- Four of these hold an air cylinder above the hot plate that covers a glue tank.
- Datum: the plate's top face, on the axis of one stay.
- Plate: 8 mm thick, with an M6 thread right through.
- Cylinder: underside at 105 mm. An M6 bolt comes down through it and reaches 10 mm below that face.
- The cylinder pushes or pulls with up to 785 N, shared by the four.
- A sheet cover has an opening whose edge is 9 mm from the axis.
- The plate reaches 180 °C or more; as little heat as possible should reach the cylinder.
- Made for 300 machines a year: 1,200 pieces.

Heat matters more than strength here. A 303 stainless stay conducts about a third as much as plain steel. With 120 K between its ends, a 12 mm hexagon 105 mm long passes roughly 2.3 W.

The stay is turned from hexagon bar. The flats take a spanner, and the corners reach 6.9 mm from the axis, inside the 9 mm opening.

The lower end is an M6 stud 8 mm long, which reaches through the plate and does not stick out below. The upper end is tapped M6, 13 mm deep, so the 10 mm of bolt cannot bottom. Both shoulders are chamfered and square to the axis, and the body's 105 mm sets the cylinder's height.

Each stay carries 196 N. At the stud's relief, 4.6 mm across, that adds 12 MPa to the tightening stress.

CAD program (FreeCAD, mm):

```python
"""Cylinder stay."""

import math

import FreeCAD as App
import Part
from FreeCAD import Vector

TANK_AT = Vector(-650, 236, 210)
TANK_H = 160
PUMP_PLATE_T = 8
HEAD_TOP = TANK_AT.z + TANK_H
CYLINDER_Z = 483
CYLINDER_POST_HEX = 12  # bar, across flats
PITCH = {3: 0.5, 4: 0.7, 5: 0.8, 6: 1, 8: 1.25, 10: 1.5}


def tapped_hole(d, depth, pitch, mouth):
    """The profile of a blind tapped hole, from the drill's point up to its mouth. A thread is drawn at its major diameter."""
    drill_d = round(d - pitch + 0.001, 1)
    drill_depth = depth + 2 * pitch
    point = drill_d / 2 / math.tan(math.radians(59))
    return [(0, mouth - drill_depth - point), (drill_d, mouth - drill_depth), (drill_d, mouth - depth), (d, mouth - depth), (d, mouth)]


def hexagon(flats, length, at):
    r = flats / 2 / math.cos(math.radians(30))
    corners = [at + Vector(r * math.cos(math.radians(a)), r * math.sin(math.radians(a)), 0) for a in range(0, 360, 60)]
    return Part.Face(Part.makePolygon(corners + corners[:1])).extrude(Vector(0, 0, length))


def turn(profile):
    """Revolves a profile of (diameter, z) about Z."""
    points = [(0, profile[0][1])] * bool(profile[0][0]) + [(d / 2, z) for d, z in profile] + [(0, profile[-1][1])] * bool(profile[-1][0])
    outline = Part.makePolygon([Vector(r, 0, z) for r, z in points + points[:1]])
    return Part.Face(outline).revolve(Vector(0, 0, 0), Vector(0, 0, 1), 360)


def thread_end(d, pitch, tip, shoulder):
    """The profile of a threaded end, from its chamfered tip over the relief to the shoulder."""
    way, root, relief = math.copysign(1, shoulder - tip), round(d - 1.4 * pitch, 1), 2 if pitch <= 1 else 2.5
    return [(root, tip), (d, tip + way * (d - root) / 2), (d, shoulder - way * relief), (root, shoulder - way * relief), (root, shoulder)]


PUMP_PLATE_TOP = HEAD_TOP + PUMP_PLATE_T
STAY_H = CYLINDER_Z - PUMP_PLATE_TOP
STAY_PROFILE = [*thread_end(6, PITCH[6], -PUMP_PLATE_T, 0), (11, 0), (15, 1), (15, STAY_H - 1), (11, STAY_H)]
STAY_HOLE = tapped_hole(6, 13, PITCH[6], STAY_H)

part = turn(STAY_PROFILE)
part = part.common(hexagon(CYLINDER_POST_HEX, STAY_H + PUMP_PLATE_T, Vector(0, 0, -PUMP_PLATE_T)))
part = part.cut(turn(STAY_HOLE))

result = part.removeSplitter()
Part.show(result)
```
